The hollow base of a welding robot needs closing from below, to guard its cables. Seen from above, with the waist axis as origin and x toward the connector box, the opening is a circle of 180 mm radius, a passage 140 mm wide from x = 150 to 230, and a box from x = 196 to 320, 190 mm wide with 10 mm corners. Six M4 threads wait on seats 8 mm above the floor: four on a 338 mm circle at 45° to x, and two at x = 309, y = ±84; screw heads are 4 mm high and mustn't touch the floor. Water drips from six 6.6 mm drains in the deck above, on a 300 mm circle from 15° in steps of 60°, and must run out; the part carries only its own weight, and 1,000 are needed a year.

One flat piece can close circle, passage and box, since all six seats lie in one plane. I cut it by laser from 3 mm S235 and powder-coat it; it needs no bend and no tool of its own.

The height decides the thickness. From the seats at 8 mm, a 3 mm sheet leaves 5 mm to the floor, and a 4 mm screw head leaves 1 mm.

The outline follows the opening with a gap: a 356 mm disc leaves 2 mm all round, and the passage and box parts leave 3 mm. That takes up the roughness of a cast edge. The 4.5 mm screw holes keep at least 5.7 mm of sheet to the edge.

Under each drain I cut a 20 mm hole. It is three times as wide as the drain, so drops fall through instead of lying on the sheet among the cables.

Those six alone would drain only with the right face up. The outline and the six screw holes also fit with the sheet turned over, and then each drain would be 78 mm from the nearest hole's centre and the water would stay on the sheet. So I cut six more 20 mm holes on the same 300 mm circle, midway between the first six, and the cover drains either way up.

The model, in CadQuery:

```python
"""Base cover, drawn as seen from below: z = 0 is the face on the seats, z points to the floor, and y runs against the brief's."""

import cadquery as cq

CLEAR = {3: 3.4, 4: 4.5, 5: 5.5, 6: 6.6, 8: 9, 10: 11, 12: 13.5}
BASE_R = 192
BASE_COVER_D = 356
BASE_COVER_CIRCLE = 338
PANEL_X = 330
TONGUE_SCREW = (309, 84)
SHEET = 3

TONGUE_HOLES = [(TONGUE_SCREW[0], side * TONGUE_SCREW[1]) for side in (1, -1)]


def oblong(x0, x1, y0, y1):
    return cq.Workplane("XY").moveTo((x0 + x1) / 2, (y0 + y1) / 2).rect(x1 - x0, y1 - y0).extrude(SHEET)


cover = (
    cq.Workplane("XY")
    .circle(BASE_COVER_D / 2)
    .extrude(SHEET)
    .union(oblong(120, 210, -67, 67))
    .union(oblong(BASE_R + 7, PANEL_X - 13, -92, 92).edges("|Z").fillet(8))
)

screw_holes = (
    cq.Workplane("XY")
    .polarArray(BASE_COVER_CIRCLE / 2, 45, 360, 4)
    .circle(CLEAR[4] / 2)
    .extrude(SHEET)
)
tongue_holes = cq.Workplane("XY").pushPoints(TONGUE_HOLES).circle(CLEAR[4] / 2).extrude(SHEET)

# The deck's drains drip through, whichever face of the cover is up
drains = cq.Workplane("XY").polarArray(300 / 2, 15, 360, 12).circle(20 / 2).extrude(SHEET)

result = cover.cut(screw_holes).cut(tongue_holes).cut(drains)
```
